Inside a small battery pack, a soft pouch cell lies between hard parts. Each end of the cell needs a buffer, so that nothing digs into the pouch when the pack is dropped.

Distances are from the cell's end faces, which are 17 mm wide and 9 high:
- at one end, the edge of a circuit board, 0.8 mm thick and 19 wide, stands 1.6 mm away, with its lower face 2.2 mm above the cell's underside
- the cell's two leads, 1.3 mm thick, come out of that same end above the board, centred 6.4 mm above the cell's underside, and must stay clear
- at the other end, a connector 10.8 mm wide and 3.8 high stands 1.0 mm away
- one piece should suit both ends, and stay in place while the pack is being closed
- quantity: 400,000 a year, two in each pack

The two gaps are 1.6 and 1.0 mm, and one piece has to serve both, so it must be compressible. I use self-adhesive closed-cell foam, 1.5 mm thick. At the board it leaves 0.1 mm, so the board goes in without rubbing; at the connector it is squeezed by a third.

It is 17 mm long, the full width of the cell, so the board's edge meets foam wherever the cell could touch it. The height of 5 mm is 1.2 more than the connector's 3.8 mm, and far more than the board's edge needs. It can't be much more: below the cell's leads 5.75 mm of the end face is free, so there the pad goes on low, under the leads, and still covers the board's edge.

A plain rectangle with 0.5 mm corners is cut from sheet on a steel-rule die. The adhesive holds it on the cell while the rest of the pack goes in.

CAD program (CadQuery, mm):

```python
"""Cell pad. Keeps the pack board and the socket off the cell's ends."""

import cadquery as cq

CELL_W = 17
PAD_T = 1.5

result = (
    cq.Workplane("XY")
    .box(CELL_W, 5, PAD_T, centered=(True, True, False))
    .edges("|Z")
    .fillet(0.5)
)
```
